Two 15 x 32 x 9 mm ball bearings carry a drone motor's rotating shaft, and this part keeps their inner rings apart. Taking the lower bearing's upper face as datum, the other bearing starts 6 mm higher. The shaft is 15.01 mm across, and the inner rings' faces reach out to 20.4 mm; everything beyond that stands still. An M6 screw in the shaft's end clamps both rings and this part together, with up to 10 kN. The shaft turns at up to 4,100 rpm, and 1,600 motors are built a year.

The length has to be 6 mm, and the two end faces must be parallel, because they square the inner rings to each other. I face both ends on the lathe.

The diameters are a matter of clearance. A 15.2 mm bore slides over the shaft without locating on it, since the bearings do that. A 19 mm outside stays 0.7 mm inside the edge of the inner rings, so it can't rub on the standing ones.

That leaves 102 mm2 of face. The full 10 kN gives 98 MPa, well below the yield of 6061-T6, so steel would bring only weight. The ring is turned from tube and tumbled. It gets no coating, as the faces should stay flat and it sits sheltered between the bearings.

The model, in FreeCAD:

```python
"""Bearing spacer. Its lower end, at z = 41, lies on the lower bearing's upper face."""

import FreeCAD as App
import Part
from FreeCAD import Vector

BEARING_W = 9
BEARING_ZS = (32, 47)
SPACER_D = 19
SPACER_BORE = 15.2

outside = SPACER_D
bore = SPACER_BORE
z0 = BEARING_ZS[0] + BEARING_W
z1 = BEARING_ZS[1]

body = Part.makeCylinder(outside / 2, z1 - z0, Vector(0, 0, z0))
result = body.cut(Part.makeCylinder(bore / 2, z1 - z0, Vector(0, 0, z0)))
Part.show(result)
```
